The wall between a rover's chain bay and its electrics. Datum: x from mid-length, z from ground, mm.

- Stands on the floor: top face z 144.5 to x ±216, 113.5 from ±346 to ±481, rising to 222 at ±551, then upright to 250 with its inner face at x ±549.5.
- 20 mm square tubes cross at x ±204, z 154.5, and x 532 and -542, tops z 366.
- Cover above: z 421 to x ±400, then falling 18 degrees. A plate under it, from x 308 to 392, reaches down to z 418.
- Axle bearings: x ±422, z 210, sliding 8 outward; M10 on an 83 square; 4 kN. A 70 mm bush passes through.
- Gearbox: x 0, z 317; pilot 80, M8 on a 100 square. A bracket 132 x 124 x 7.9, welded to the wall's outer face, centres the pilot and has the threads.
- Fan: x -356, z 373; bore 76.4, M4 on 71.5.
- Three deck members: x 0, ±290, undersides z 389.6; M6, 19.3 outboard of the inner face.
- M5 into neighbours: (±122, 348.5), (±397, 300). M5 threads: (±90, 228), (±240, 228), (90, 396), (240, 396), (420, 320).
- Ten a year, two to a rover. The left one is the same part turned end for end: there the end tubes lie at x -532 and 542, and the plate under the cover from -308 to -392.

The wall needs a flat face for bearings, gearbox and fan, and three ledges for the deck members. One laser-cut sheet of 2.3 mm S235 gives both, because the ledges are tabs folded out of the top edge. Each tab is 44 mm wide, reaches 30 mm out, and takes a pressed M6 nut on the fixing line. Reliefs beside each tab keep the fold from tearing into the wall.

The lower edge follows the floor up both sloping ends, so the weld can carry load along the whole length. Notches for the floor tubes and the front end tube have 0.1 mm of play and locate the part. The rear end tube stands 9 mm clear of its step, since both ends are cut alike to fit either side of the rover.

The axle openings are slots 80 mm high with 8 mm of travel, which leaves 5 mm round the bush. The gearbox opening is 82 mm, so the 80 mm pilot passes freely and is centred in the bracket. M5 threads are pressed nuts in 6.4 mm holes; the other four holes are 5.5 mm. The top edge stops at z 417, 4 mm below the cover and 1 mm below the plate under it.

The model, in FreeCAD:

```python
"""Inner rail. The wall between chain bay and electrics: it carries the inner bearings, the gearmotor, a fan and the deck frame.
It follows the floor up both undercut ends, which carry its load across to the side plates.
It is drawn lying down: y is the height above the ground, and z counts outward from the inner face."""

import math
import FreeCAD as App
import Part
from FreeCAD import Vector

TYRE_R = 210
AXLE_Z = TYRE_R
CENTRES = 435.1  # what 76 new links span
TAKE_UP = 8  # both runs pull in turn, so neither has an idler: each axle slides out in slots, which takes up a link
DRIVE_RISE = 107
DRIVE_Z = AXLE_Z + DRIVE_RISE
AXLE_X = math.sqrt(CENTRES**2 - DRIVE_RISE**2)
FLOOR_T = 1.52
RAIL_T = 2.28
PLATE_TOP = 366
TUB_X = 551
BELLY_Z, BELLY_X = 143, 216  # the raised middle of the floor
KEEL_Z, KEEL_X0, KEEL_X1 = 112, 346, 481  # the floor under the axles
CHIN_Z = 222
TUBE = 20
FLOOR_TUBE_X, END_TUBE_X = 204, TUB_X - FLOOR_T - TUBE / 2
LEAD_GAP = 7  # the front end tube stands back from the nose, to let the range sensors' leads by
TUBE_STEP_X = END_TUBE_X - LEAD_GAP - TUBE / 2
RAIL_Y, RAIL_TOP, RAIL_EAVE, RAIL_TOP_X = 170, 417, 360, 404
RAIL_IN = RAIL_Y - RAIL_T
TAB_W, TAB_L, TAB_HOLE_Y = 44, 30, 187  # the rails' tabs under the deck frame
GEARBOX_BOLTS = 100
GEARBOX_PILOT = 80
BUSH_HOLE = 80
RAIL_R = 2.5
FIT = 0.1  # between laser-cut edges and what is welded to them
SHELL_T = 1.9
DECK_Z = 423
UNDER_DECK = DECK_Z - SHELL_T
MEMBER = 30
MEMBER_X = 290
RIVET_NUT_HEAD_T = 1.5
FRAME_TOP = UNDER_DECK - RIVET_NUT_HEAD_T
TAB_Z = FRAME_TOP - MEMBER
GUARD_X, GUARD_Z, GUARD_FALL, GUARD_SCREWS, GUARD_SCREW_DROP = 262, 338, 10, 280, 14
CLINCH_HOLE = {3: 4.2, 4: 5.4, 5: 6.4, 6: 8.7}
CLEAR = {3: 3.4, 4: 4.5, 5: 5.5, 6: 6.6, 8: 9, 10: 11, 12: 13}
UNIT_BOLTS = 83
LOOM_CLIP_X, LOOM_CLIP_Z = 420, 336  # this clip is used on the right rail only, but both rails have its hole
FAN_X = 356
FAN_Z = 373
FAN_SCREWS = 71.5
FAN_BORE = 76.4
CLIP_XS = (90, 240)
CLIP_REACH = 16
TRUNK_Z = 244
FEED_REACH = 12
FEED_Z = 384
SIDES = (1, -1)


def both(points):
    """A half outline, followed by its mirror image in x."""
    return [*points, *[(-x, *rest) for x, *rest in reversed(points)]]


def grid(size, centre=(0, 0)):
    return [(centre[0] + i * size[0] / 2, centre[1] + j * size[1] / 2) for i in SIDES for j in SIDES]


def outline(points):
    """A face inside the corners (x, y) or (x, y, radius)."""
    corners = [Vector(p[0], p[1], 0) for p in points]
    arcs, starts, ends = [], [], []
    for i, (x, y, *radius) in enumerate(points):
        corner = corners[i]
        if not radius:
            starts.append(corner)
            ends.append(corner)
            arcs.append(None)
            continue
        r = radius[0]
        back = (corners[i - 1] - corner).normalize()
        ahead = (corners[(i + 1) % len(corners)] - corner).normalize()
        half = back.getAngle(ahead) / 2
        start = corner + back * (r / math.tan(half))
        stop = corner + ahead * (r / math.tan(half))
        middle = corner + (back + ahead).normalize() * (r / math.sin(half) - r)
        starts.append(start)
        ends.append(stop)
        arcs.append(Part.Arc(start, middle, stop).toShape())
    edges = []
    for i, arc in enumerate(arcs):
        if arc:
            edges.append(arc)
        edges.append(Part.LineSegment(ends[i], starts[(i + 1) % len(starts)]).toShape())
    return Part.Face(Part.Wire(edges))


def slot(x, y, length, d):
    """A cutter for a slot along x, with its length between the centres of its ends."""
    a, r = length / 2, d / 2
    edges = [
        Part.LineSegment(Vector(x - a, y - r, 0), Vector(x + a, y - r, 0)).toShape(),
        Part.Arc(Vector(x + a, y - r, 0), Vector(x + a + r, y, 0), Vector(x + a, y + r, 0)).toShape(),
        Part.LineSegment(Vector(x + a, y + r, 0), Vector(x - a, y + r, 0)).toShape(),
        Part.Arc(Vector(x - a, y + r, 0), Vector(x - a - r, y, 0), Vector(x - a, y - r, 0)).toShape(),
    ]
    return Part.Face(Part.Wire(edges)).extrude(Vector(0, 0, RAIL_T))


UNIT_GRID = grid((UNIT_BOLTS, UNIT_BOLTS))
AXLE_SLOTS = [(way * (AXLE_X + TAKE_UP / 2), AXLE_Z) for way in SIDES]
GEARBOX_HOLES = grid((GEARBOX_BOLTS, GEARBOX_BOLTS), (0, DRIVE_Z))
guard_turn = App.Rotation(Vector(0, 0, 1), -GUARD_FALL)
guard_screws = [guard_turn.multVec(Vector(k * GUARD_SCREWS / 2, -GUARD_SCREW_DROP, 0)) for k in SIDES]
GUARD_HOLES = [(way * (GUARD_X + p.x), GUARD_Z + p.y) for way in SIDES for p in guard_screws]
FAN_HOLES = grid((FAN_SCREWS, FAN_SCREWS), (-FAN_X, FAN_Z))
CLIP_HOLES = [(way * x, TRUNK_Z - CLIP_REACH) for way in SIDES for x in CLIP_XS]
FEED_HOLES = [(x, FEED_Z + FEED_REACH) for x in CLIP_XS]
LOOM_CLIP_HOLES = [(LOOM_CLIP_X, LOOM_CLIP_Z - CLIP_REACH)]
MEMBER_XS = (-MEMBER_X, 0, MEMBER_X)


def axle_slots(d):
    """For both axles of a side, and the four bolts of each bearing."""
    slots = []
    for x, y in AXLE_SLOTS:
        slots.append(slot(x, y, TAKE_UP, d))
        slots += [slot(x + i, y + j, TAKE_UP, CLEAR[10]) for i, j in UNIT_GRID]
    return slots


notch, keel, belly = TUBE / 2 + FIT, KEEL_Z + FLOOR_T, BELLY_Z + FLOOR_T
lean = math.tan(math.atan((BELLY_Z - KEEL_Z) / (KEEL_X0 - BELLY_X)) / 2) * FLOOR_T
chin, end = math.atan((CHIN_Z - KEEL_Z) / (TUB_X - KEEL_X1)), TUB_X - FLOOR_T - FIT
root = TAB_Z - RAIL_T - RAIL_R - 6

rail = outline(both([
    (FLOOR_TUBE_X - notch, belly), (FLOOR_TUBE_X - notch, belly + TUBE + FIT), (FLOOR_TUBE_X + notch, belly + TUBE + FIT), (FLOOR_TUBE_X + notch, belly + 2),
    (BELLY_X + lean + 4, belly), (KEEL_X0 + lean, keel + FIT), (KEEL_X1 - FLOOR_T * math.tan(chin / 2) - FIT, keel, 4),
    (end, CHIN_Z + FLOOR_T * math.tan(math.pi / 4 - chin / 2), 4), (end, PLATE_TOP - TUBE, 1), (TUBE_STEP_X - FIT, PLATE_TOP - TUBE),
    (TUBE_STEP_X - FIT, RAIL_EAVE, 5), (RAIL_TOP_X, RAIL_TOP, 5)])).extrude(Vector(0, 0, RAIL_T))

cutters = [Part.makeBox(TAB_W + 6, RAIL_TOP, RAIL_T, Vector(x - (TAB_W + 6) / 2, root, 0)) for x in MEMBER_XS]
cutters += axle_slots(BUSH_HOLE)
for places, d in (([(0, DRIVE_Z)], GEARBOX_PILOT + 2), (GEARBOX_HOLES, CLEAR[8]),
                  ([(-FAN_X, FAN_Z)], FAN_BORE), (FAN_HOLES, CLEAR[4]), (GUARD_HOLES, CLEAR[5]), (CLIP_HOLES + FEED_HOLES + LOOM_CLIP_HOLES, CLINCH_HOLE[5])):
    cutters += [Part.makeCylinder(d / 2, RAIL_T, Vector(x, y, 0)) for x, y in places]
rail = rail.cut(cutters)

# the tab's section is drawn in XY, then stood up with its x along y and its y along z
section = outline([
    (root, 0), (TAB_Z, 0, RAIL_R + RAIL_T), (TAB_Z, RAIL_T + TAB_L),
    (TAB_Z - RAIL_T, RAIL_T + TAB_L), (TAB_Z - RAIL_T, RAIL_T, RAIL_R), (root, RAIL_T)])
tab = section.extrude(Vector(0, 0, TAB_W))
upright = App.Rotation(Vector(1, 1, 1), 120)
tabs = [tab.transformed(App.Placement(Vector(x - TAB_W / 2, 0, 0), upright).toMatrix()) for x in MEMBER_XS]
rail = rail.fuse(tabs).removeSplitter()
rail = rail.cut([Part.makeCylinder(CLINCH_HOLE[6] / 2, RAIL_T, Vector(x, TAB_Z, TAB_HOLE_Y - RAIL_IN), Vector(0, -1, 0)) for x in MEMBER_XS])

result = rail
Part.show(result)
```
